Each eye on the toy rover's head begins with a short cup that joins the eye's ring to the face. Please design the cup.

Behind it is a round boss, 10.4 mm in diameter, with a 3.2 mm hole in its centre through a wall 1.6 mm thick. There is free space behind the wall. In front, a ring with a 10 mm spigot, 2.1 mm long and ribbed for a push fit, goes into the cup. The ring is 11.6 mm in diameter.

A visor runs 6.3 mm above the hole's axis and reaches 10 mm forward of the boss. The second eye sits 19.8 mm to the side.

Nothing loads it but small fingers. It must stay in without glue. Two per rover, 400,000 a year.

The visor limits the radius to 6.3 mm, and the ring's 10 mm spigot needs a wall round it. A mouth of 12.2 mm leaves 0.2 mm under the visor and a 1.1 mm wall, and it frames the 11.6 mm ring.

The cup is 3.6 mm long with a 1.3 mm floor, so the bore is 2.3 mm deep and the spigot doesn't bottom. Outside, it narrows to 12 mm at the back, which is the draft it needs to leave the mould.

A 3 mm peg on the back goes through the 1.6 mm wall. Its three ribs are 1.3 mm long and 0.05 mm tight in the hole, so the grip lies inside the wall, and a lead-in at the tip starts it straight.

It is moulded in ABS, which bears the squeeze of both push fits, and parted at the mouth. No slides are needed.

The model, in FreeCAD:

```python
"""Eye barrel."""

import FreeCAD as App
import Part
from FreeCAD import Vector

HOLE = 3.2
CRUSH, EASE = 0.05, 0.06  # push fits, 20 to 30 N: tight across short ribs, which are trimmed in the tool, and easy between them
RIB_W = 0.9
LEAD_IN = 0.3
WALL = 1.3
FACE_T = 1.6
EYE_D = 12.2
EYE_L = 3.6
BEZEL_SPIGOT = 10


def ribbed_peg(hole, length, rib_length, count=3):
    """Stands down from z = 0, with a lead-in at its tip."""
    r = (hole + CRUSH) / 2
    core_r = (hole - EASE) / 2
    peg = Part.makeCylinder(core_r, length, Vector(0, 0, -length))
    tip = [e for e in peg.Edges if abs(e.CenterOfMass.z + length) < 0.01]
    peg = peg.makeChamfer(core_r - (r - LEAD_IN - 0.1), tip)

    envelope = Part.makeCylinder(r, rib_length, Vector(0, 0, -rib_length))
    block = Part.makeBox(RIB_W, RIB_W, rib_length, Vector((hole - RIB_W) / 2, -RIB_W / 2, -rib_length))
    ribs = [
        block.rotated(Vector(0, 0, 0), Vector(0, 0, 1), 90 + i * 360 / count).common(envelope)
        for i in range(count)
    ]
    return peg.multiFuse(ribs).removeSplitter()


barrel = Part.makeCone(EYE_D / 2 - 0.1, EYE_D / 2, EYE_L)
barrel = barrel.cut(Part.makeCylinder(BEZEL_SPIGOT / 2, EYE_L, Vector(0, 0, WALL)))
barrel = barrel.fuse(ribbed_peg(HOLE, 3, rib_length=FACE_T - LEAD_IN))

result = barrel.removeSplitter()
Part.show(result)
```
